A drone's tailplane sits on top of its fin and tries to roll it over. This part takes that roll down into the body.

Heights are from the belly's lowest point. It stands across the hull with its rear face 712 mm behind the wing's leading edge. The room inside is about 37 mm wide in the body, between heights 36 and 112. Above that it narrows to 26 mm at 120 and 12 mm at 349, where the fin's cap begins. Four 6 mm tubes run along the body at about (±13.5, 41) and (±15, 102). Servo leads with 10 × 5 mm plugs must get through near height 70.

Worst case: 25 N on one half of the tailplane, 150 mm out, gives 3.8 N m, the same all the way up. Six needed a year.

Since the roll is the same at every height, the narrow top decides. I use 6 mm plywood, on edge to the load. At 12 mm wide the stress is 3,800 / (6 × 12² / 6) = 26 MPa, even if the skins and everything else help nothing. In 3 mm it would double to 53 MPa, too much for plywood on edge.

The spar runs from keel to cap in one piece. A joint at the fin's foot would sit where the load passes from fin to body. Notches in its edge seat all four tubes, so the roll goes into them as well as into the shell.

One upright slot, 34 × 18 mm and centred at height 70, lets the plugs through and leaves more than 9 mm of wood on each side. The outline is laser cut to follow the hull, with a gap all round for adhesive. The cut is square and the hull tapers, so the gap opens from about 0.2 mm at one face to as much as 1.6 mm at the other, near the fin's top. The adhesive must therefore be thickened with filler.

The model, in build123d:

```python
"""Front fin spar. From keel to cap in one piece, with all four longerons: it takes the tailplane's roll into the boom.
Drawn lying flat: x runs across the body, y is the height from the belly's lowest point, and z runs aft from the front face"""

import math
from functools import cache
from build123d import *

GLUE, FILLED = 0.05, 0.15  # bond lines: plain, and with filler against a formed face that is curved both ways
PLY = 3  # ribs, bulkheads and trays
BODY = [(327, 23, 105, 151, 22, 22), (300, 35, 91, 164, 30, 30), (260, 47, 70, 176, 33, 33), (200, 58, 43, 187, 30, 32),
        (150, 63, 28, 190, 24, 29), (100, 66, 22, 189, 20, 27), (0, 68, 16, 187, 18, 24), (-150, 68, 7, 168, 18, 18),
        (-250, 66, 2, 146, 18, 16), (-290, 64, 1, 143, 18, 16), (-380, 56, 6, 130, 17, 16), (-500, 43, 17, 118, 15, 15),
        (-620, 30, 27, 115, 13, 14), (-720, 19, 35, 113, 10, 15), (-790, 8.7, 40, 107, 6, 7.5), (-823, 6.2, 42, 104, 5, 5)]
NOSE_Y, POST_Y = BODY[0][0], BODY[-1][0]
SHELL, DRAFT, OVERRUN = 1.2, 1.5, 4  # the mould runs on beyond the trimmed ends
FIN = [(85, -612), (106, -618), (122, -636), (140, -649), (165, -657), (250, -675), (363, -699)]  # z, leading edge
FIN_TOP, FIN_HALF, FIN_SLOPE = FIN[-1][0], 6, 4.3
FIN_BLEND = [(80, 5), (100, 5), (108, 5), (114, 3), (122, 1), (138, 0), (150, 0)]  # z, what the fin's nose swells by toward the boom
TUBE_D = 6
TUBE_BEND = 250
FIN_SPARS = (-712, -798)
FIN_SPAR_T = 6
WING_Z = 166
INCIDENCE = 4
BOLT_Y = -72
SADDLE, SADDLE_TOP = (168, 24, 10), -9.9
CAP_DEPTH = 14
WING = Pos(0, 0, WING_Z) * Rot(INCIDENCE, 0, 0)


def tan(degrees):
    return math.tan(math.radians(degrees))


def between(rows, at):
    """The row at this station, on curves that pass through the given rows and never overshoot them."""
    rows = sorted(rows)
    rates = [[(v - u) / (b[0] - a[0]) for u, v in zip(a, b)] for a, b in zip(rows, rows[1:])]
    slopes = [rates[0], *([2 * p * q / (p + q) if p * q > 0 else 0 for p, q in zip(a, b)] for a, b in zip(rates, rates[1:])), rates[-1]]
    if not rows[0][0] < at < rows[-1][0]:
        k = -1 if at > rows[0][0] else 0
        return [v + s * (at - rows[k][0]) for v, s in zip(rows[k], slopes[k])][1:]
    k = max(i for i, r in enumerate(rows) if r[0] <= at)
    h = rows[k + 1][0] - rows[k][0]
    t = (at - rows[k][0]) / h
    return [(1 + 2 * t) * (1 - t) ** 2 * a + t * (1 - t) ** 2 * h * p + t * t * (3 - 2 * t) * b + t * t * (t - 1) * h * q
            for a, b, p, q in zip(rows[k], rows[k + 1], slopes[k], slopes[k + 1])][1:]


def lines(*points):
    return [Edge.make_line(a, b) for a, b in zip(points, points[1:])]


def crossing(curve, axis, value):
    """The point of a curve that has this coordinate."""
    a, b = (0, 1) if tuple(curve @ 0)[axis] < tuple(curve @ 1)[axis] else (1, 0)
    for _ in range(24):
        a, b = ((a + b) / 2, b) if tuple(curve @ ((a + b) / 2))[axis] < value else (a, (a + b) / 2)
    return curve @ a


def body_row(y, inset=0.0):
    """Half width, belly, deck and corner radii of the fuselage at y, this far inside its outer face."""
    row, ahead, behind = (between(BODY, y + d) for d in (0, 1, -1))
    w, z0, z1 = (v + way * inset * math.hypot(1, (a - b) / 2) for v, a, b, way in zip(row, ahead, behind, (-1, 1, -1)))
    return w, z0, z1, min(row[3] - inset, w - 0.5), min(row[4] - inset, w - 0.5)


def body_corners(y, inset):
    """Centre and radius of the lower and the upper corner, and which way each lies from its flat."""
    w, z0, z1, r0, r1 = body_row(y, inset)
    return [(w - r, z + way * ((w - r) * tan(DRAFT) + r * math.hypot(1, tan(DRAFT))), r, way) for z, r, way in ((z0, r0, 1), (z1, r1, -1))]


def body_section(y, inset=0.0, past=0.0):
    """The right half of the fuselage's outline: a flat side, round corners, belly and deck with draft."""
    low, high = ([(-past, y, flat - way * past * tan(DRAFT)),
                  *((x + r * math.sin(a), y, z - way * r * math.cos(a)) for a in map(math.radians, (DRAFT, 45, 90)))]
                 for (x, z, r, way), flat in zip(body_corners(y, inset), body_row(y, inset)[1:3]))
    return Wire([*lines(*low[:2]), Edge.make_three_point_arc(*low[1:]), *lines(low[3], high[3]),
                 Edge.make_three_point_arc(*high[:0:-1]), *lines(high[1], high[0], low[0])])


@cache
def body_half(inset=0.0, past=0.0, steps=64):
    """The right half of the body, untrimmed at its open ends. It reaches past the middle by this length."""
    beyond = OVERRUN + inset
    stations = [POST_Y - beyond + (NOSE_Y - POST_Y + 2 * beyond) * k / steps for k in range(steps + 1)]
    return Solid.make_loft([body_section(y, inset, past) for y in stations])


def tail_section(at, length, half, slope, inset, past, beyond, full=1.0, sweep=0.0, swell=0.0):
    """Half a tail section on the plane at: the hinge at x = 0, a flat flank, then an elliptic nose at x = length."""
    flank, nose = 0.35 * length, length - inset * math.hypot(1, min(abs(sweep), 4))
    high = lambda x: full * (half + tan(slope) * x) - inset
    curve = [(x := flank + (nose - flank) * math.sin(a), high(x) * math.cos(a) + swell * math.sin(2 * a)) for a in map(math.radians, range(0, 91, 15))]
    back = [(-beyond, -past), (-beyond, high(-beyond)), curve[0]]
    front = [(nose, 0), (nose, -past), back[0]] if past else [(nose, 0), back[0]]
    back, curve, front = ([at.from_local_coords(p) for p in points] for points in (back, curve, front))
    ends = [(at.x_dir + at.y_dir * tan(slope) * full) * (nose - flank), -at.y_dir * (high(nose) + 2 * swell)]
    return Wire([*lines(*back), Edge.make_spline(curve, ends, parameters=[k * math.pi / 12 for k in range(7)], scale=False), *lines(*front)])


def fin_section(z, inset=0.0, past=0.0, beyond=0.0, short=0.0):
    lead, above, below = (between(FIN, z + d)[0] for d in (0, 1, -1))
    return tail_section(Plane((0, POST_Y, z), (0, 1, 0), (0, 0, -1)), lead - POST_Y - short, FIN_HALF, FIN_SLOPE, inset, past, beyond,
                        sweep=(above - below) / 2, swell=between(FIN_BLEND, z)[0])


@cache
def fin_half(inset=0.0, past=0.0, steps=40):
    foot, beyond = FIN[0][0] - inset, OVERRUN + inset
    return Solid.make_loft([fin_section(foot + (FIN_TOP + beyond - foot) * k / steps, inset, past, beyond) for k in range(steps + 1)])


@cache
def hull_half(inset=0.0, past=0.0):
    return body_half(inset, past).fuse(fin_half(inset, past))


SADDLE_AT = WING * Pos(0, BOLT_Y - 0.9, SADDLE_TOP - SADDLE[2])
BAND_INSET = SHELL + FILLED


def longeron_points(upper):
    """Corners of the right longeron's centre line, which lies against the shell."""
    inset = SHELL + TUBE_D / 2 + FILLED
    if not upper:
        corners = {y: body_corners(y, inset)[0] for y in (215, 150, 90, 0, -150, -250, -310, -400, -480, -540, -600, -670, -715, -760)}
        return [Vector(x + r * math.sqrt(0.5), y, z - r * math.sqrt(0.5)) for y, (x, z, r, _) in corners.items()]
    under = (SADDLE_AT * Pos(0, 0, -TUBE_D / 2 - GLUE)).position
    heights = {290: 124, 250: 124, 190: 128, 110: 139, **{y: under.Z + (y - under.Y) * tan(INCIDENCE) for y in (10, -150, -280, -390)}, -445: 111, -490: 107.5, -530: 105.5, -724: 101.5}
    corners = {y: body_corners(y, inset)[1] for y in heights}
    return [Vector(x + math.sqrt(r * r - max(heights[y] - z, 0) ** 2), y, heights[y]) for y, (x, z, r, _) in corners.items()]


@cache
def longeron_path(upper):
    with BuildLine() as line:
        FilletPolyline(*longeron_points(upper), radius=TUBE_BEND)
    return line.wire()


def bulkhead_outline(y, levels=(True, False), thick=PLY):
    """What fits the shell between y and the plate's front face, with a seat for each longeron. Under the fin it reaches up to the cap."""
    with BuildSketch() as s:
        for face, mode in ((y, Mode.ADD), (y + thick, Mode.INTERSECT)):
            at = Plane.XZ.offset(-face)
            inside = (hull_half(BAND_INSET + GLUE, 4) & Face.make_rect(100, 1000, at)).face() if y < FIN[0][1] else Face(body_section(face, SHELL + GLUE))
            add(at.to_local_coords(inside), mode=mode)
        Rectangle(100, FIN_TOP - CAP_DEPTH, align=Align.MIN, mode=Mode.INTERSECT)
        for upper in levels:
            a, b = (crossing(longeron_path(upper), 1, face) for face in (y, y + thick))
            r = TUBE_D / 2 + 0.1
            with Locations((min(a.X, b.X) - r, (a.Z + b.Z) / 2 if upper else max(a.Z, b.Z) + r)):
                if upper:
                    RectangleRounded(40, 2 * r + abs(a.Z - b.Z), r - 0.05, align=(Align.MIN, Align.CENTER), mode=Mode.SUBTRACT)
                else:
                    RectangleRounded(40, 40, r, align=(Align.MIN, Align.MAX), mode=Mode.SUBTRACT)
        mirror(about=Plane.YZ)
    return s.faces().sort_by(SortBy.AREA)[-1]


with BuildPart() as p:
    with BuildSketch():
        add(bulkhead_outline(FIN_SPARS[0], thick=FIN_SPAR_T))
        with Locations((0, 70)):  # the tail's leads and plugs pass
            SlotOverall(34, 18, rotation=90, mode=Mode.SUBTRACT)
    extrude(amount=FIN_SPAR_T)

result = p.part
```
